The elbow of a 3 kg robot arm joins two drives: one swings the forearm up and down, the other rolls it. Datum: on the roll axis, straight above the elbow axis; x across, y to the rear, z up.

- Elbow axis: along x at z = -60. Its motor, 77 mm across corners, fills x = -32 to 46. A gear housing centres in Ø78 at x = 48, with twelve M3 on Ø84. An end cap centres in Ø78 at x = -72, with six M4 on Ø89.
- Roll reducer: its Ø54 output seats at y = -42, held from behind by eight M3 on Ø44. Its Ø70 ring turns.
- Roll motor: 40 mm square, axis at x = z = 21.6, y = -10 to 70, on two posts that stand at y = -36.
- A rear cover closes the housing at y = 72, on four M3.
- On top: two M6 for eyes at x = ±29, y = -38; between them a Ø22 port with a cap, over an M8 x 1 socket for the user's wires at y = -35; an M6 stud for a hose post at y = 33.
- In the wall at x = -49: two M4 at y = 58, z = ±10, blanked by screws.
- A Ø4 gauge pin sets each joint to 0: the roll's through the bulkhead at x = -38, z = 0, the elbow's in the end cap's seat at y = 38, z = -82.
- Arm members pass at x = ±80.
- Peak elbow torque: 81 N m. 450 a year; keep it light.

Two crossing drives, a closed room for a motor and low mass call for a hollow shape that 450 a year can't justify milling from solid. I sand cast it in A356 round one core, which leaves through the open rear, barrel and collar.

The general wall is 4.5 mm. The barrel round the elbow motor has 7 mm in the middle and, with the draft, 5.6 mm near the end cap, because it carries the drive's torque: 81 N m on twelve M3 at 42 mm radius is 161 N a screw. Both ends of the barrel are bored to the same 78 mm, and the core is wider between them, so only the two seats are finished.

Across the front stands an 8 mm bulkhead, left at 10 mm where its back isn't milled, and 4 mm where the core makes room under the user's socket. The roll reducer's output sits 2 mm deep in it, and the motor's posts stand on its back. A collar with an 84 mm bore shields the turning 70 mm ring with 7 mm of air round it. The barrel ends at x = 48 and -72, clear of both arm members. Seats are milled from five sides, and the rest stays as cast under paint.

CAD program (CadQuery, mm):

```python
"""Elbow housing."""

import math
import cadquery as cq

ELBOW_OFFSET = 60
DRAFT = 1.5
STOCK = 2
LEAD = 0.5
SLOPE = math.tan(math.radians(DRAFT))
PITCH = {3: 0.5, 4: 0.7, 6: 1}
ZERO_PIN = 4  # reamed holes in two links take one gauge pin when their joint stands at 0
POST_D = 9
BARREL_END, CAP_SEAT = 79, 72
ELBOW_R = 52
ELBOW_HALF = 49
ELBOW_EDGE = 12
ELBOW_WALL = 4.5
ELBOW_SEAM = 72
ELBOW_TOP, ELBOW_UNDER = 50, -66
ELBOW_BLANK_Y, ELBOW_BLANK_PITCH = 58, 20
COLLAR_R, COLLAR_FRONT, COLLAR_BORE = 51, -71, 84
BULKHEAD_FRONT, BULKHEAD_BACK = -44, -36
PAD_Y = -38
PAD_TOP = 57
PAD_X = 29
PORT_D = 22
PORT_DEPTH, USER_Y = 10, -35  # the socket of the user's wires, under the cap
HOSE_POST_Y = 33
HOSE_POST_SEAT = 53

ELBOW_GEAR_HEIGHT, ELBOW_GEAR_PCD, ELBOW_GEAR_COUNT, ELBOW_GEAR_SCREW = 28, 84, 12, 3
ROLL_GEAR_OUT_D, ROLL_GEAR_OUT_PCD, ROLL_GEAR_OUT_COUNT = 54, 44, 8
MOTOR_FLANGE_RIM = 6
OUTPUT_X = 82


def frame(origin, z, x):
    return cq.Location(cq.Plane(origin, x, z))


def right(x, y=0, z=0):
    return frame((x, y, z), (1, 0, 0), (0, 1, 0))


def left(x, y=0, z=0):
    return frame((x, y, z), (-1, 0, 0), (0, 1, 0))


def back(y, x=0, z=0):
    return frame((x, y, z), (0, 1, 0), (1, 0, 0))


def front(y, x=0, z=0):
    return frame((x, y, z), (0, -1, 0), (1, 0, 0))


def up(z, x=0, y=0):
    return cq.Location((x, y, z))


def polar(r, angle):
    return r * math.cos(math.radians(angle)), r * math.sin(math.radians(angle))


def circle(pcd, count, start=0):
    return [polar(pcd / 2, start + 360 * k / count) for k in range(count)]


def outline(points, plane="XY", lift=0):
    """A polygon; a third number rounds that corner."""
    corners = [cq.Vector(p[0], p[1], 0) for p in points]
    face = cq.Face.makeFromWires(cq.Wire.makePolygon(corners, close=True))
    for p, corner in zip(points, corners):
        if len(p) > 2:
            nearest = min(face.Vertices(), key=lambda v: (v.Center() - corner).Length)
            face = face.fillet2D(p[2], [nearest])
    sheet = cq.Workplane(plane, origin=(0, 0, lift))
    return sheet.newObject([face.outerWire().moved(sheet.plane.location)]).toPending()


def oblong(x0, x1, y0, y1, r, lift=0):
    return outline([(x0, y0, r), (x1, y0, r), (x1, y1, r), (x0, y1, r)], lift=lift)


def turned(profile, at=cq.Location()):
    """The solid of an (r, z) profile."""
    return outline(profile, "XZ").revolve(360, (0, 0, 0), (0, 1, 0)).solids().val().moved(at)


def rod(d, z0, z1, at=cq.Location()):
    return turned([(0, z0), (d / 2, z0), (d / 2, z1), (0, z1)], at)


def brick(x0, x1, y0, y1, z0, z1):
    return cq.Workplane("XY", origin=(x0, y0, z0)).box(x1 - x0, y1 - y0, z1 - z0, centered=False)


def boss(d, height, at, taper=DRAFT):
    """A round boss with draft, standing on `at`."""
    top = d / 2 - height * math.tan(math.radians(taper))
    return turned([(0, 0), (d / 2, 0), (top, height), (0, height)], at)


def hull(side, half, edge, wall=0):
    """A cast body from its side view, drafted both ways from the parting at x = 0; with wall, the room in it."""
    view = outline(side, "YZ").val()
    if wall:
        view = view.offset2D(-wall, "intersection")[0]
    height = half - wall
    far = view.offset2D(-height * SLOPE, "intersection")[0].moved(cq.Location((height, 0, 0)))
    return (
        cq.Workplane(obj=cq.Solid.makeLoft([view, far]))
        .faces(">X").edges().fillet(edge - wall)
        .mirror("YZ", union=True)
    )


def blend(part, r, low=-math.inf):
    """Fillets the sharp valleys of the casting, as far as they lie above this height."""
    body = part.val()

    def valley(edge):
        faces = edge.ancestors(body, "Face").Faces()
        if len(faces) != 2 or edge.Length() <= 0.01:
            return False
        middle = edge.positionAt(0.5)
        a, b = (face.normalAt(middle).normalized() for face in faces)
        return middle.z > low and a.dot(b) < 0.97 and body.isInside(middle + (a - b).normalized() * 0.3, 1e-4)

    return part.edges().filter(valley).fillet(r)


def holes(at, points, d, depth, kind="drill", through=False):
    """Like holes in a face whose z points out of the metal. kind: drill, ream or tap (d is then the thread)."""
    r, end = d / 2, -depth - 0.5 * through
    tip = [(0, end)]
    if kind != "drill" and not through:
        core, drilled = (r - PITCH[d] / 2, depth + 3 * PITCH[d]) if kind == "tap" else (r - 0.1, depth + 1)
        tip = [(0, -drilled), (core, -drilled), (core, end)]
    hole = turned([*tip, (r, end), (r, 0.5), (0, 0.5)])
    return cq.Compound.makeCompound([hole.moved(at * cq.Location((x, y, 0))) for x, y in points])


def seat(at, d, depth, fit=False):
    """A bore in a casting, from the face `at` down; fit: finished with the boring head."""
    r = d / 2
    mouth = [(r, -LEAD), (r + LEAD, 0), (r + LEAD, STOCK + 2)] if fit else [(r, STOCK + 2)]
    return turned([(0, -depth), (r, -depth), *mouth, (0, STOCK + 2)], at)


ELBOW_AXIS = (0, -ELBOW_OFFSET)
MOTOR_BORE = 78

CAP_SPIGOT, CAP_PCD = 78, 89
CAP_CLOCK = 30  # where the zeroing pin passes it
CAP_ZERO_R = CAP_SPIGOT / 2 + ZERO_PIN + 1

GEAR_SEAT = OUTPUT_X - ELBOW_GEAR_HEIGHT - MOTOR_FLANGE_RIM  # where a barrel ends and its gear housing begins


def barrel_room(r):
    """The cored bore of a barrel: room for the motor, a rim for the end cap and a shoulder for the reducer."""
    neck, rim = MOTOR_BORE / 2 - STOCK, CAP_SPIGOT / 2 - STOCK
    return turned(
        [
            (0, -80), (rim, -80), (rim, -59), (r, -52),
            (r, GEAR_SEAT - 22), (neck, GEAR_SEAT - 14), (neck, GEAR_SEAT + 10), (0, GEAR_SEAT + 10),
        ],
        right(0, *ELBOW_AXIS),
    )


ROLL_POSTS = [(-14, 31), (23, -22)]
ELBOW_SIDE = [(-34, -70), (20, -100), (58, ELBOW_UNDER, 14), (150, ELBOW_UNDER), (150, ELBOW_TOP), (-34, ELBOW_TOP, 22)]
REAR_POINTS = [(-39, -39), (40, 20), (-39, 55), (39, 55)]  # x, and z downward
ROLL_ZERO = (-38, 0)
ELBOW_FEATURES = {
    "gear room": seat(right(ELBOW_HALF, *ELBOW_AXIS), 2 * ELBOW_R + 1, ELBOW_HALF - GEAR_SEAT),
    "flange pilot": seat(right(GEAR_SEAT, *ELBOW_AXIS), MOTOR_BORE, 19, fit=True),
    "gear": holes(right(GEAR_SEAT, *ELBOW_AXIS), circle(ELBOW_GEAR_PCD, ELBOW_GEAR_COUNT), ELBOW_GEAR_SCREW, ELBOW_GEAR_SCREW + 5, "tap"),
    "cap pilot": seat(left(-CAP_SEAT, *ELBOW_AXIS), CAP_SPIGOT, 17, fit=True),
    "cap": holes(left(-CAP_SEAT, *ELBOW_AXIS), circle(CAP_PCD, 6, CAP_CLOCK + 30), 4, 9, "tap"),
    "zero": holes(left(-CAP_SEAT, *ELBOW_AXIS), [polar(CAP_ZERO_R, CAP_CLOCK)], ZERO_PIN, 8, "ream"),
    "collar": seat(front(COLLAR_FRONT), COLLAR_BORE, BULKHEAD_FRONT - COLLAR_FRONT),
    "pilot": seat(front(BULKHEAD_FRONT), ROLL_GEAR_OUT_D, 2, fit=True),
    "eye": seat(front(BULKHEAD_FRONT + 2), 36, 9),
    "output": holes(front(BULKHEAD_FRONT + 2), circle(ROLL_GEAR_OUT_PCD, ROLL_GEAR_OUT_COUNT, 22.5), 3.4, 8, through=True),
    "posts": holes(front(BULKHEAD_FRONT), ROLL_POSTS, 4.5, 10, through=True),
    "bulkhead": seat(back(BULKHEAD_BACK + STOCK), 56, STOCK),
    "cover": holes(back(ELBOW_SEAM), REAR_POINTS, 3, 6.5, "tap"),
    "eyes": holes(up(PAD_TOP), [(-PAD_X, PAD_Y), (PAD_X, PAD_Y)], 6, 10, "tap"),
    "post": holes(up(HOSE_POST_SEAT), [(0, HOSE_POST_Y)], 6, 8, "tap", True),
    "port": seat(up(PAD_TOP, 0, PAD_Y), PORT_D, PORT_DEPTH),
    "user": holes(up(PAD_TOP - PORT_DEPTH), [(0, USER_Y)], 8, 6, "tap", True),
    "roll zero": holes(front(BULKHEAD_FRONT), [ROLL_ZERO], ZERO_PIN, 10, "ream", True),
    "blanks": holes(left(-ELBOW_HALF, ELBOW_BLANK_Y), [(0, side * ELBOW_BLANK_PITCH / 2) for side in (-1, 1)], 4, ELBOW_WALL, "tap", True),
}
POST_SEATS = [seat(back(BULKHEAD_BACK + STOCK, *p), POST_D + 2, STOCK) for p in ROLL_POSTS]
QUARTER = cq.Location((0, 0, 0), (0, 0, 1), 90)


def elbow_skin():
    end, cap, nose = GEAR_SEAT + STOCK, CAP_SEAT + STOCK, COLLAR_FRONT - STOCK
    barrel = turned(
        [(0, -cap), (ELBOW_R - cap * SLOPE, -cap), (ELBOW_R, 0), (ELBOW_R - end * SLOPE, end), (0, end)],
        right(0, *ELBOW_AXIS),
    )
    collar = turned(
        [(0, nose), (COLLAR_R - 1, nose), (COLLAR_R + 2, -56, 20), (COLLAR_R + 2, -20, 30), (COLLAR_R - 8, 12), (0, 12)],
        back(0) * QUARTER,
    )
    pad = cq.Solid.makeLoft([
        oblong(-PAD_X - 6 - grow, PAD_X + 6 + grow, PAD_Y - 16 - grow, PAD_Y + 16 + grow, 15 + grow, z).val()
        for z, grow in ((20, 10), (PAD_TOP + STOCK, 0))
    ])
    hose_post = boss(32, HOSE_POST_SEAT + STOCK - ELBOW_TOP + 1, up(ELBOW_TOP - 1, 0, HOSE_POST_Y) * QUARTER, taper=35)

    part = hull(ELBOW_SIDE, ELBOW_HALF, ELBOW_EDGE).cut(brick(-100, 100, ELBOW_SEAM + STOCK, 200, -150, 100))
    part = blend(part.union(barrel), 8)
    part = blend(part.union(collar).union(pad), 5, 32.5)
    return part.union(hose_post)


def elbow_room():
    part = (
        hull(ELBOW_SIDE, ELBOW_HALF, ELBOW_EDGE, ELBOW_WALL)
        .cut(rod(2 * ELBOW_R - 4, 33, 90, right(0, *ELBOW_AXIS)))
        .union(barrel_room(ELBOW_R - 7))
        .cut(rod(88, BULKHEAD_FRONT - 5, BULKHEAD_BACK + STOCK, back(0)))
        .union(rod(MOTOR_BORE + 3, -25, 25, right(0, *ELBOW_AXIS)))  # way for the boring head
        .union(rod(82, BULKHEAD_BACK + STOCK, -27, back(0)))
        .union(oblong(-7, 7, USER_Y - 5, -22, 4, 31).extrude(11))  # under the user's socket
        .union(rod(30, COLLAR_FRONT, -20, back(0)))
        .union(rod(COLLAR_BORE - 2 * STOCK, -90, BULKHEAD_FRONT - STOCK, back(0)))
    )
    for x, y in REAR_POINTS:
        part = part.cut(turned([(0, -18), (6.5, -18, 5), (6.5, 10), (0, 10)], back(ELBOW_SEAM) * cq.Location((x, y, 0))))
    return part.cut(brick(-100, 100, ELBOW_SEAM + 8, 200, -150, 100))


part = (
    elbow_skin()
    .cut(elbow_room())
    .intersect(brick(-CAP_SEAT, BARREL_END, COLLAR_FRONT, ELBOW_SEAM, -150, PAD_TOP))
    .cut(rod(32, 0, 5, up(HOSE_POST_SEAT, 0, HOSE_POST_Y)))
)
for feature in [*ELBOW_FEATURES.values(), *POST_SEATS]:
    part = part.cut(feature)

result = part
```
